We need the left side wall of a cleaning robot's chassis, which also carries one side of the sliding bumper; 1,500 a year. The bumper is steered and stopped elsewhere. Datum: floor midway between the drive wheels, y rearward, z up, left is −x.

- Chassis plate: z 205 to 210, edge at x −268, with 16 mm tabs at y −330 and −210 reaching x −270.5.
- Front wall: ends at x −268, y −381 to −376, z 114 to 205.
- Bumper: an 8 mm bush at x −289 runs from y −225 to −197 and strays 2 mm sideways. Its washer slides at z 105; a keeper washer lies below z 101. Load 15 N. The bumper's frame passes under the front end at z 110.5.
- Side cover: two grommets for 12 mm holes in 3 mm sheet, outer face x −271, at y −350 and −180, z 235.
- Two screws with 16 mm heads pass at y −357, z 134 and 174.
- The battery slides out over z 210, behind y −130.
- Drive wheel: 200 mm across, x −215 to −265, axle at y 0, z 100. It goes on and comes off sideways, past the wall's rear end.

Splashed with detergent.

The grommets ask for 3 mm sheet, and the loads are small, so the whole part is 3 mm S235: laser-cut, bent once, welded to the chassis and powder-coated with it.

The bend makes a ledge 66 mm long whose top lies at z 105, where the washer slides. Its underside at z 102 leaves 1 mm to the keeper washer. The slot in it is 12.5 by 42 mm. That gives the bush 2.25 mm on each side and 3 mm beyond each end of its run, so this slot only carries and never steers or stops the bumper.

Two slots of 16.2 by 5.2 mm take the plate's tabs and set the rail for welding. At the front the lower edge stays at z 114, which is 3.5 mm above the bumper's frame. Two 20 mm holes let the screw heads through. The top edge drops from z 248 to 210 by y −145, 15 mm ahead of the battery. Behind the ledge the lower edge rises, and stays 15 mm clear of the drive wheel's rim, so that the wheel comes off sideways.

CAD program (OpenSCAD, mm):

```openscad
// Left rail.

$fn = 96;

SIDE_PEGS = [[271, -350, 235], [271, -180, 235], [230, -340, 775], [230, -70, 775]];
PEG_HOLE = 12;
PLATE_T = 5;
FRAME_T = 3;
LUG_T = 4;
FLOOR_Z = 210;  // top of the main plate
UNDER_Z = FLOOR_Z - PLATE_T;
RAIL_X = 268;
TAB_L = 16;
TAB_PLAY = 0.2;
RAIL_TABS = [-330, -210];
NOSE_Z = 100;
NOSE_WALL_Y = -376;
BATTERY_DOOR = [-145, 50, 390];
BUMPER_TRAVEL = 28;
BUMPER_GUIDES = [[155, -452], [289, -225]];
GUIDE_BUSH = [5, 8, 9, 13, 2];
SLIDE_WASHER = [8.2, 20, 1.5];
RAIL_SLOT = 12.5;
FENDER_Z = NOSE_Z + PLATE_T + SLIDE_WASHER[2];
FENDER_TOP = FENDER_Z + LUG_T;
FENDER_CLEAR = FENDER_TOP + 3.5;
LINK_Y = -357;
LINK_ZS = [134, 174];

front = NOSE_WALL_Y - PLATE_T;
low = NOSE_Z + PLATE_T + FRAME_T;
start = BUMPER_GUIDES[1][1] - 19;
end = BUMPER_GUIDES[1][1] + BUMPER_TRAVEL + 19;
flange_l = 33;
eps = 0.1;

function arc(center, r, from, to, steps = 24) =
    [for (i = [0:steps]) let (a = from + (to - from) * i / steps) center + r * [cos(a), sin(a)]];

// Drawn in (y, z).
module web() {
    translate([RAIL_X, 0, 0]) rotate([90, 0, 90]) linear_extrude(FRAME_T)
        difference() {
            polygon([
                [front, FENDER_CLEAR], [-320, FENDER_CLEAR], [start, low], [end, low],
                [-108, 150], [-70, 196], [-70, FLOOR_Z], [BATTERY_DOOR[0], FLOOR_Z],
                [-163, 248], [front, 248]
            ]);
            for (y = RAIL_TABS)
                translate([y, (UNDER_Z + FLOOR_Z) / 2])
                    square([TAB_L + TAB_PLAY, PLATE_T + TAB_PLAY], center = true);
            for (i = [0:1])
                translate([SIDE_PEGS[i][1], SIDE_PEGS[i][2]]) circle(d = PEG_HOLE);
            // the link pivots go in through these
            for (z = LINK_ZS)
                translate([LINK_Y, z]) circle(d = 20);
        }
}

// Drawn in (x, z); the inside radius of the bend is one thickness.
module flange() {
    bend = [RAIL_X + 2 * FRAME_T, low];
    translate([0, end, 0]) rotate([90, 0, 0]) linear_extrude(end - start)
        polygon(concat(
            [[RAIL_X + FRAME_T, low + 1], [RAIL_X, low + 1]],
            arc(bend, 2 * FRAME_T, 180, 270),
            [[RAIL_X + flange_l, low - 2 * FRAME_T], [RAIL_X + flange_l, low - FRAME_T]],
            arc(bend, FRAME_T, 270, 180)
        ));
}

// A slot with round corners for a bush of the bumper; it is longer than the bush's run by the overrun at each end.
module guide_slot(at, width, overrun, t) {
    r = GUIDE_BUSH[1] / 2 - 0.5;
    translate([at[0], at[1] + BUMPER_TRAVEL / 2, -eps]) linear_extrude(t + 2 * eps)
        offset(r = r) offset(delta = -r)
            square([width, BUMPER_TRAVEL + GUIDE_BUSH[1] + 2 * overrun], center = true);
}

module right_rail() {
    web();
    difference() {
        flange();
        translate([0, 0, low - 2 * FRAME_T])
            guide_slot(BUMPER_GUIDES[1], RAIL_SLOT, 3, FRAME_T);
    }
}

mirror([1, 0, 0]) right_rail();
```
